- Lifts a six-rotor delivery drone; this one turns clockwise seen from above.
- Each gives 24.5 N in the hover, a sixth of the weight of 15 kg with the parcel, and up to 67 N at 3,200 rpm, from a motor with 2.6 N m at its peak. Hover power decides the flight time.
- It sits on a flat motor face of 32 mm diameter. A pilot of 12 mm diameter stands 5 mm above that face; four M3 x 16 screws on a 23 mm circle need 5 mm of thread below it.
- The nearest neighbouring rotor, of equal size, has its axis 866 mm away.
- The screws must stay tight through heat, damp and vibration.
- Imbalance reaches a light frame and its sensors.
- 450 a year.

Slow, large discs hover cheaply, so I go to 700 mm, which leaves 166 mm between neighbouring tips. Three blades supply the area at this speed. Their chord is about 60 mm near a quarter of the radius and 20 mm at the tip, and the blade angle falls from about 25° to 8°.

For 450 a year I mould it in PA6-GF30. Thick roots would sink and warp, so hub and roots are cored from below, with 3 mm left above the roots' pockets.

Nylon creeps under a screw head. Each 5 mm screw hole therefore takes a headed metal sleeve 11 mm long, and the M3 x 16 screw clamps that and keeps its 5 mm of thread.

A moulded bore is not true enough for balance. The sprue's place is drilled at 5 mm for a spindle, and the pilot's seat is reamed to 12.02 mm, 6 mm deep; balancing is done on that bore. The blade roots still need a fatigue test.

The model, in FreeCAD:

```python
"""Propeller CW."""

import math
import FreeCAD as App
import Part
from FreeCAD import Vector

PILOT = (12, 5)
PROP_PCD = 23
PROP_D, HUB_D, HUB_H, HUB_DRAFT, HUB_BORE = 700, 34, 14, 2, 5
BLADE = [(8, 28, 10, 4, 0), (22, 29, 9, 5, 0), (40, 28, 6, 14, 0), (65, 40, 4.4, 26, 1), (90, 60, 4, 25, 4), (115, 64, 3.8, 21, 5), (160, 58, 3.2, 17, 4), (220, 49, 2.6, 13, 2), (285, 37, 2, 10, 0), (335, 27, 1.6, 8.5, 0), (PROP_D / 2, 20, 1.4, 8, 0)]
CAMBER, BLADE_EDGE = 0.04, 0.4
PILOT_SEAT, LIMITER, LIMITER_HEAD, COUNTERBORE = (12.02, 6), (5, 11), (6.5, 1), 6.8  # reamed, and balanced on it to G 6.3; the screws clamp metal sleeves, not the nylon
ROOT_POCKET, ROOT_POCKET_END, ROOT_WALL = (0.2, 0.88), 2.7, 3  # under each root: shares of the chord, rows of BLADE, wall left above it


def post(d, z0, z1, x=0):
    return Part.makeCylinder(d / 2, z1 - z0, Vector(x, 0, z0))


def turned(shape, angle):
    return shape.rotated(Vector(0, 0, 0), Vector(0, 0, 1), angle)


def polar(shape, count, start=0):
    return [turned(shape, start + 360 * k / count) for k in range(count)]


def half_section(points):
    """The sketch of a turned piece from (diameter, z) pairs."""
    corners = [Vector(d / 2, 0, z) for d, z in points]
    return Part.Face(Part.makePolygon(corners + corners[:1]))


def revolved(points):
    return half_section(points).revolve(Vector(0, 0, 0), Vector(0, 0, 1), 360)


def faired(rows, s):
    """The row at s on the cubic B-spline that the control rows span; it starts and ends on the first and last."""
    rows = [[2 * a - b for a, b in zip(*rows[:2])], *rows, [2 * a - b for a, b in zip(*rows[:-3:-1])]]
    k = max(min(int(s), len(rows) - 4), 0)
    t = s - k
    shares = ((1 - t) ** 3, 3 * t ** 3 - 6 * t * t + 4, -3 * t ** 3 + 3 * t * t + 3 * t + 1, t ** 3)
    return [sum(w * v for w, v in zip(shares, column)) / 6 for column in zip(*rows[k:k + 4])]


def spline(points):
    curve = Part.BSplineCurve()
    curve.interpolate(Points=points, Parameters=[float(k) for k in range(len(points))])
    return curve.toShape()


def loft(sections):
    return Part.makeLoft(sections, True, False, False, 8)


def fullness(t, aft, fore):
    """The height of an aerofoil, 0 to 1, at the share t of its chord from the trailing edge."""
    return t ** aft * ((aft + fore) / aft) ** aft * ((1 - t) * (aft + fore) / fore) ** fore


def blade_point(row, t, side, hand):
    """t runs from the trailing edge to the leading one; side is 1 on top, -1 below and 0 on the camber line."""
    r, chord, thickness, angle, lead = row
    angle = math.radians(angle)
    camber = 4 * CAMBER * chord * t * (1 - t) * min(angle / math.radians(8), 1)
    half = thickness / 2 / math.cos(angle) * fullness(t, 0.9, 0.5) + BLADE_EDGE * (1 - t)
    return Vector(r, hand * (lead + (t - 0.5) * chord * math.cos(angle)), HUB_H / 2 + (t - 0.5) * chord * math.sin(angle) + camber + side * half)


def blade_rows():
    return [faired(BLADE, (len(BLADE) - 1) * k / 29) for k in range(30)]


def blade(hand):
    sections = []
    for row in blade_rows():
        points = [blade_point(row, math.cos(k * math.pi / 20), math.copysign(1, k), hand) for k in range(-10, 11)]
        sections.append(Part.Wire([spline(points), Part.makeLine(points[-1], points[0])]))
    return loft(sections)


def propeller_blank(hand):
    taper = HUB_H * math.tan(math.radians(HUB_DRAFT))
    hub = revolved([(0, 0), (HUB_D - taper, 0), (HUB_D, HUB_H / 2), (HUB_D - taper * 0.7, HUB_H - 1.5), (HUB_D - 3, HUB_H), (0, HUB_H)])
    hub = turned(hub, hand * 18)  # the seam lies under the thickest part of a blade
    return hub.fuse(polar(blade(hand), 3)).removeSplitter()


def propeller_cores(hand):
    """All that is formed from below: the shaft's pilot, the coring of hub and roots, and the screws' holes."""
    sections = []
    for k in range(6):
        row, (first, last) = faired(BLADE, 0.2 + ROOT_POCKET_END * k / 5), ROOT_POCKET
        first += 0.02 * k
        roof = [blade_point(row, first + (last - first) * n / 6, 1, hand) - Vector(0, 0, ROOT_WALL) for n in range(7)]
        feet = [Vector(p.x, p.y + way * hand * 0.04 * (p.z + 4), -4) for p, way in ((roof[-1], 1), (roof[0], -1))]
        sections.append(Part.Wire([spline(roof), *map(Part.makeLine, [roof[-1], *feet], [*feet, roof[0]])]))
    inside = Part.makeCone(HUB_D / 2 - 0.6, HUB_D / 2 + 0.2, 20, Vector(0, 0, -5))
    root = loft(sections).cut(turned(inside, 180)).Solids[0]  # the seam faces away from the root
    coring = revolved([(PILOT[0] + 4.6, -1), (HUB_D - 4.6, -1), (HUB_D - 5.2, HUB_H - 5), (PILOT[0] + 5.2, HUB_H - 5)])
    coring = turned(coring, 45)  # the seam lies in a screw's boss
    coring = coring.cut(polar(Part.makeCone(3.9, 4.2, HUB_H - 3, Vector(PROP_PCD / 2, 0, -1)), 4, 45))
    pilot = Part.makeCone(PILOT[0] / 2 - 0.2, PILOT[0] / 2 - 0.33, HUB_H - 2, Vector(0, 0, -1))
    screws = polar(post(LIMITER[0], -1, LIMITER[1] - LIMITER_HEAD[1], PROP_PCD / 2), 4, 45)
    return [pilot, *coring.Solids, *screws, *polar(root, 3)]


def counterbores():
    return polar(Part.makeCone(COUNTERBORE / 2, COUNTERBORE / 2 + 0.1, 5, Vector(PROP_PCD / 2, 0, LIMITER[1] - LIMITER_HEAD[1])), 4, 45)


hand = -1

prop = propeller_blank(hand)
prop = prop.cut(propeller_cores(hand) + counterbores())
prop = prop.cut(post(HUB_BORE, 0, HUB_H))  # drilled where the sprue stood, for the balancing spindle
prop = prop.cut([post(PILOT_SEAT[0], 0, PILOT_SEAT[1]), post(PILOT[0] - 0.2, 0, PILOT_SEAT[1] + 0.5)])

result = prop
Part.show(result)
```
